A robot's turret turns on the waist gear and carries the shoulder. Take the shoulder axis above the waist's centre as datum, x forward, z up. The gear's hub, 85 mm across with sixteen M4 threads on a 77 mm circle, ends at z = -145, and the fixed base lies below z = -150, but for two M5 screw heads 115 mm from the centre, which reach z = -145. A shoulder post with a foot of 144 x 138 mm stands at z = -96 on M8 at (±36, ±55) and 6 mm dowels at (66, 0) and (-66, 10). Behind it lies a motor, 60 mm square and 120 mm long, along y with its axis at x = -124, z = -80. Its bracket has two M5 threads underneath, at x = -124 ± 17, y = 61, and must shift 3 mm to tension a belt. Cables rise through a 27 mm sleeve in the centre and leave to the right under the post. At the end of travel the turret strikes a finger on an 80 mm radius, whose tip is at z = -136, with 16 kN. A shoulder crash tips it with 3 kN m. Past its buffers, at 100.3° forward, the upper arm lands on a ledge in front of the post. The turret also takes the rear cover's M3 screws and two M6 eyes for guy lines, which steady the robot while a sling through the upper arm lifts it, and a 6 mm gauge pin at (0, -96) sets its zero. Yearly need: 500.

So many levels and a hollow underside suit a sand casting. It is A356, poured upside down on one core and milled from five sides.

A tub of 56 mm radius drops to the gear, so the M4 screws go in from above through an 8 mm floor. With sixteen, a 3 kN m tip would put 2·3050/(16·0.0385) = 9.9 kN on the outermost one, and even class 12.9 yields at 9.5 kN. So the floor has 24 holes on that circle, for screws of class 12.9 on hardened washers: 2·3050/(24·0.0385) = 6.6 kN on the outermost. The designer of the gear's hub is asked for 24 M4 threads to match, evenly spaced, the first 7.5° from x. Around the tub, a skirt of 109 mm radius hides the joint and stops 2 mm above the base. The post's deck is 14 mm thick, with 22 mm bosses below for its M8 threads. A milled channel under the post lets the cables out of the tub.

The motor lies in a trough 10 mm below the rear shelf, which leaves 2 mm under its case and an 8 mm floor. Slots in that floor give the belt's travel.

The stop lug is a 15 mm rib that joins tub, skirt and deck. Held on three edges, it sees 16000/(15·(38 + 38 + 41)) = 9 MPa of shear. Bending is worse: the finger presses only its lowest 12 mm, so about 24 mm of its height, 14 mm thick after draft, carry the blow between tub and skirt. That gives 16000·41/8/(24·14²/6) = 105 MPa, and A356-T6 yields at about 165; a 12 mm rib, 11 mm after draft, would see 169. To keep the travel, the finger's designer is asked to take 1.5 mm off each flank. The finger's root then has a section modulus of 190 mm³ and is struck 7 mm above it: 16000·7/190 = 589 MPa, so its steel must be tempered to yield at 900.

The part in CadQuery (millimetres):

```python
"""Turret."""

import math
import cadquery as cq

SHOULDER_HEIGHT = 365
UPPER_ARM = 350
DRAFT, STOCK, COVER_WALL, LEAD_IN = 1, 2.5, 2.5, 0.4
SEAM = 0.5
SLOPE = math.tan(math.radians(DRAFT))
WAIST_HUB, WAIST_HUB_BOLTS, WAIST_HUB_TOP = 85, 77, 220
STOP_LUG = 15
DOG_TOP = 229
SKIRT_R, SKIRT_BOTTOM, SKIRT_TOP, SKIRT_EDGE, SKIRT_HEM = 109, -148, -102, 8, 3
LEDGE_X, LEDGE_TOP, LEDGE_NOTCH = 80, -83, (46, 4)
CHEEK_IN = 69
DECK_X = 72
DECK_BOTTOM = -96
DECK_BOLT = (36, 55)
DECK_DOWEL = 66
TUB_R = 56
TUB_FLOOR = -137
DECK_NOTCH = (30, -43)
CHANNEL_FLOOR = -104
REAR_X = -160
REAR_HALF = 91
REAR_EAR = -66
REAR_CORNER = 22
SHOULDER_CENTRES = 147.5
SHOULDER_MOTOR_DROP = 80
SHOULDER_MOTOR_FACE = 56
SHOULDER_BELT_SLANT = math.degrees(math.asin(SHOULDER_MOTOR_DROP / SHOULDER_CENTRES))
SHOULDER_MOTOR = (-SHOULDER_CENTRES * math.cos(math.radians(SHOULDER_BELT_SLANT)), -SHOULDER_MOTOR_DROP)
MOTOR_SUNK, MOTOR_TROUGH, TROUGH_PAD = 10, (51, 140), (120, 156)  # the motor lies in a trough of the shelf
MOTOR_BRACKET, MOTOR_BRACKET_BOLT = (60, 10), 17
SHOULDER_HARD_STOPS = (-73, 100.3)
ARM_R = 72
ARM_TOP_R = 62
ARCH_HALF = 43
WAIST_PIN = 6
WAIST_ZERO = 96
WASHER = {4: (9, 4.3, 0.8), 5: (10, 5.3, 1)}  # ISO 7089
PITCH = {2: 0.4, 3: 0.5, 4: 0.7, 5: 0.8, 6: 1, 8: 1.25, 10: 1, 12: 1}  # M10 and M12 are fine threads
CLEAR = {2: 2.4, 3: 3.4, 4: 4.5, 5: 5.5, 6: 6.6, 8: 9}


def tapped(mouth, m, depth):
    """Blind tapped holes from the spots on a workplane inward, with the thread's major diameter and depth."""
    thread = mouth.circle(m / 2).extrude(-depth)
    core = mouth.circle((m - PITCH[m]) / 2).extrude(-depth - 2 * PITCH[m])
    return thread.union(core)


def rod(d, start, end, d_end=None):
    """A cylinder, or a cone, between two points."""
    start, way = cq.Vector(start), cq.Vector(end) - cq.Vector(start)
    if d_end:
        return cq.Workplane(obj=cq.Solid.makeCone(d / 2, d_end / 2, way.Length, start, way))
    return cq.Workplane(obj=cq.Solid.makeCylinder(d / 2, way.Length, start, way))


def boss(d, tip, root):
    """A round boss or pocket of diameter d at its tip, with draft toward its root."""
    return rod(d, tip, root, d + 3 * SLOPE * (cq.Vector(root) - cq.Vector(tip)).Length)


def corners(a, b):
    return [(i * a, k * b) for i, k in ((1, 1), (-1, 1), (-1, -1), (1, -1))]


def level(z):
    return cq.Workplane("XY", origin=(0, 0, z))


def side(y):
    """The workplane at y on which a sketch's x and y are the link's x and z."""
    return cq.Workplane("XZ", origin=(0, y, 0))


def block(x, y, z):
    return cq.Workplane("XY", origin=(x[0], y[0], z[0])).box(x[1] - x[0], y[1] - y[0], z[1] - z[0], centered=False)


def panel(wide, high, radius, centre=(0, 0), rounded=None):
    return cq.Sketch().push([centre]).rect(wide, high).reset().vertices(rounded).fillet(radius).reset()


def along_z(face, z0, z1, taper=0):
    return level(z0).placeSketch(face).extrude(z1 - z0, taper=taper)


def both(solid):
    return solid.mirror("XZ", union=True)


TURRET_SEAT, TURRET_PARTING, OVER_DOG = WAIST_HUB_TOP - SHOULDER_HEIGHT, SKIRT_TOP - SKIRT_EDGE, DOG_TOP + 2 - SHOULDER_HEIGHT
SHELF_HALF, SHELF_END = REAR_HALF - COVER_WALL - 0.2, REAR_X + COVER_WALL + 1
DECK_SCREWS, DECK_DOWELS = corners(*DECK_BOLT), [(DECK_DOWEL, 0), (-DECK_DOWEL, 10)]
SLEEVE_SCREWS = [(20, 0), (-20, 0)]
SLEEVE_D = 27
REAR_SCREWS = [(x, SKIRT_TOP - SKIRT_EDGE / 2) for x in (-133, -98)]
MOTOR_BRACKET_SCREWS = [(SHOULDER_MOTOR[0] + k * MOTOR_BRACKET_BOLT, SHOULDER_MOTOR_FACE + MOTOR_BRACKET[1] / 2) for k in (-1, 1)]
MARK_SLOT, MARK_Z, MARK_LINE = (28, 8, 4), -115, (1.8, 1.2)
LIFTING_HOLE, LIFTING_FACE, LIFTING_SEAT = (68, -128), 77, 24  # DIN 580 M6 eyes for the guy lines; the sling goes through the upper arm's arch, above the centre of mass
LIFTING_DISH, DISH_FLOOR, DISH_CORNER = 38, LIFTING_FACE + 4, 4  # the eye's 36 mm ring turns in it
TROUGH_UNDER, BRACKET_FLOOR = TURRET_PARTING - MOTOR_SUNK, SKIRT_TOP - MOTOR_SUNK
BRACKET_SEAT = TROUGH_UNDER + 1.6  # milled, for the washers under the shelf


def beside_arm(angle, along, off):
    """A spot along the side that the upper arm leans to and square to it, from the axis, with the shoulder at this angle."""
    lean = math.radians(abs(angle)) - math.asin((ARM_R - ARM_TOP_R) / UPPER_ARM)
    return math.copysign(1, angle) * (along * math.sin(lean) + off * math.cos(lean)), along * math.cos(lean) - off * math.sin(lean)


LEG_R = ARM_R - SLOPE * ARCH_HALF


def ledges():
    """The deck's block. Its top slopes at the front, so that the upper arm lands flat on that ledge"""
    plan, joint = panel(2 * LEDGE_X + 1, 2 * CHEEK_IN - 1, 2), DECK_X - 5
    high = (TURRET_PARTING, LEDGE_TOP + 30)
    arm = (
        side(0)
        .polyline([beside_arm(SHOULDER_HARD_STOPS[1], *spot) for spot in corners(120, LEG_R)])
        .close()
        .extrude(100, both=True)
    )
    front = (
        along_z(plan, *high, DRAFT)
        .cut(arm)
        .intersect(block((joint, 100), (-100, 100), high))
        .faces(">Z")
        .edges("not <X")
        .fillet(1.2)
    )
    rear = (
        along_z(plan, TURRET_PARTING, LEDGE_TOP, DRAFT)
        .faces(">Z")
        .edges()
        .fillet(1.2)
        .intersect(block((-100, joint), (-100, 100), high))
    )
    return rear.union(front)


def skirt():
    r = SKIRT_R
    upper = rod(2 * r, (0, 0, TURRET_PARTING), (0, 0, SKIRT_TOP), 2 * (r - SLOPE * SKIRT_EDGE))
    lower = rod(2 * r, (0, 0, TURRET_PARTING), (0, 0, SKIRT_BOTTOM), 2 * (r - SLOPE * (TURRET_PARTING - SKIRT_BOTTOM)))
    return upper.edges(">Z").fillet(SKIRT_EDGE - 1).union(lower.edges("<Z").fillet(SKIRT_HEM))


def tub():
    return boss(2 * TUB_R, (0, 0, TUB_FLOOR), (0, 0, LEDGE_TOP)).edges("<Z").fillet(4)


def motor_trough(inset=0):
    """Its sides are cast at 45 degrees, like the motor's; its floor is milled."""
    return panel(*[size - 2 * inset for size in MOTOR_TROUGH], 19 - inset, (SHOULDER_MOTOR[0], -6))


def turret_hollow():
    low = SKIRT_BOTTOM - 5
    hollow = (
        boss(2 * SKIRT_R - 14, (0, 0, TURRET_PARTING), (0, 0, low))
        .cut(boss(2 * TUB_R + 10, (0, 0, low), (0, 0, TURRET_PARTING)))
        .edges(">Z")
        .fillet(3)
    )
    for x, y in DECK_SCREWS:
        hollow = hollow.cut(boss(22, (x, y, -122), (x, y, TURRET_PARTING)))
    return (
        hollow
        .cut(boss(22, (-92, 45, TROUGH_UNDER), (-92, 45, TURRET_PARTING)))  # backs the corner of the motor bracket's seat
        .cut(along_z(panel(56, STOP_LUG, 2, (82, 0)), TURRET_PARTING, low, DRAFT))  # the waist's stop lug
        .cut(both(along_z(panel(36, 40, 5, (LIFTING_HOLE[0] + 10, LIFTING_FACE - 1)), TURRET_PARTING, OVER_DOG, DRAFT)))
        .cut(both(along_z(panel(24, 42, 5, (SKIRT_R - 6, 0)), TURRET_PARTING, low, DRAFT).rotate((0, 0, 0), (0, 0, 1), 55)))  # backs the dish, outside the stop dog's way
        .cut(along_z(panel(14, 30, 6, (0, -WAIST_ZERO - 8)), TURRET_PARTING, OVER_DOG, DRAFT))
    )


def turret_casting():
    """The turret as cast before its core: a skirt, a tub for the waist's flange, two ledges and the motor's shelf."""
    half, corner = SHELF_HALF + STOCK, REAR_CORNER + 10
    shelf = panel(REAR_EAR - SHELF_END, 2 * half, corner, ((REAR_EAR + SHELF_END) / 2, 0), "<X")
    pad = along_z(shelf, TURRET_PARTING, TROUGH_UNDER, DRAFT).intersect(
        along_z(panel(*TROUGH_PAD, 6, (SHOULDER_MOTOR[0], 0)), TURRET_PARTING, TROUGH_UNDER, DRAFT)
    )
    return (
        skirt()
        .union(ledges())
        .union(along_z(shelf, TURRET_PARTING, SKIRT_TOP, DRAFT))
        .union(pad)
        .cut(along_z(motor_trough(), SKIRT_TOP, BRACKET_FLOOR + STOCK, 45))
        .cut(block((-DECK_X - SEAM, DECK_X + SEAM), (-100, 100), (DECK_BOTTOM, LEDGE_TOP + 1)))
        .cut(turret_hollow())
    )


def tension_slots(wide, z):
    """For the shoulder's belt."""
    return level(z).pushPoints(MOTOR_BRACKET_SCREWS).slot2D(3 + wide, wide).extrude(TROUGH_UNDER - z)


def bracket_seat():
    """For the shoulder motor's flange, its screws and its bracket. It is open to the rear."""
    return panel(MOTOR_BRACKET[0] + 16, 27, 4.5, (SHOULDER_MOTOR[0] - 5, SHOULDER_MOTOR_FACE - 1))


def harness_channel():
    """Leads out of the tub under the post's foot."""
    return panel(DECK_NOTCH[0], 44, 10, (0, -TUB_R))


def mark_line():
    return (
        cq.Workplane("YZ", origin=(SKIRT_R, 0, (MARK_Z + SKIRT_BOTTOM) / 2 - 1))
        .slot2D(MARK_Z - SKIRT_BOTTOM + MARK_LINE[0], MARK_LINE[0], 90)
        .extrude(-MARK_LINE[1])
    )


def mark_slot():
    """With the line under it, this recess marks the turret's front."""
    return cq.Workplane("YZ", origin=(SKIRT_R, 0, MARK_Z)).slot2D(*MARK_SLOT[:2]).extrude(-MARK_SLOT[2])


def lifting_dish():
    return (
        side(DISH_FLOOR)
        .pushPoints([LIFTING_HOLE])
        .circle(LIFTING_DISH / 2)
        .extrude(DISH_FLOOR - SKIRT_R)
        .edges("<Y")
        .fillet(DISH_CORNER)
    )


def lifting_seat():
    return side(LIFTING_FACE).pushPoints([LIFTING_HOLE]).circle(LIFTING_SEAT / 2).extrude(LIFTING_FACE - SKIRT_R)


part = (
    turret_casting()
    .cut(tub())
    .cut(rod(WAIST_HUB, (0, 0, SKIRT_BOTTOM), (0, 0, TURRET_SEAT)))
    .cut(rod(WAIST_HUB + 2 * LEAD_IN, (0, 0, SKIRT_BOTTOM), (0, 0, SKIRT_BOTTOM + LEAD_IN), WAIST_HUB))
    .cut(rod(SLEEVE_D + 0.2, (0, 0, TURRET_SEAT), (0, 0, TUB_FLOOR)))
    .cut(block((DECK_X, 90), (-LEDGE_NOTCH[0] / 2, LEDGE_NOTCH[0] / 2), (LEDGE_TOP - LEDGE_NOTCH[1], LEDGE_TOP)))
    .cut(both(block((REAR_X, REAR_EAR + 2), (SHELF_HALF, 100), (TURRET_PARTING, SKIRT_TOP))))
    .cut(along_z(motor_trough(MOTOR_SUNK), SKIRT_TOP, BRACKET_FLOOR))
    .cut(along_z(bracket_seat(), SKIRT_TOP, BRACKET_FLOOR))
    .cut(tension_slots(CLEAR[5], BRACKET_FLOOR))
    .cut(tension_slots(WASHER[5][0] + 3, BRACKET_SEAT))
    .cut(along_z(harness_channel(), CHANNEL_FLOOR, DECK_BOTTOM))
    .cut(mark_line())
    .cut(mark_slot())
    .cut(both(lifting_dish()))
    .cut(both(lifting_seat()))
)

# the holes
seat, deck = level(TURRET_SEAT), level(DECK_BOTTOM)
part = (
    part
    .cut(seat.polarArray(WAIST_HUB_BOLTS / 2, 7.5, 360, 24).circle(CLEAR[4] / 2).extrude(TUB_FLOOR - TURRET_SEAT))  # class 12.9, on hardened washers
    .cut(level(TURRET_SEAT).pushPoints(SLEEVE_SCREWS).circle(3 / 2).extrude(TUB_FLOOR - TURRET_SEAT))
    .cut(tapped(deck.pushPoints(DECK_SCREWS), 8, 16))
    .cut(level(DECK_BOTTOM).pushPoints(DECK_DOWELS).circle(6 / 2).extrude(-7))
    .cut(level(DECK_BOTTOM).pushPoints(DECK_DOWELS).circle(5.8 / 2).extrude(-8))
    .cut(both(tapped(side(-SHELF_HALF).pushPoints(REAR_SCREWS), 3, 7)))
    .cut(both(tapped(side(-LIFTING_FACE).pushPoints([LIFTING_HOLE]), 6, 14)))
    .cut(rod(WAIST_PIN, (0, -WAIST_ZERO, OVER_DOG), (0, -WAIST_ZERO, SKIRT_TOP)))
)

result = part
```
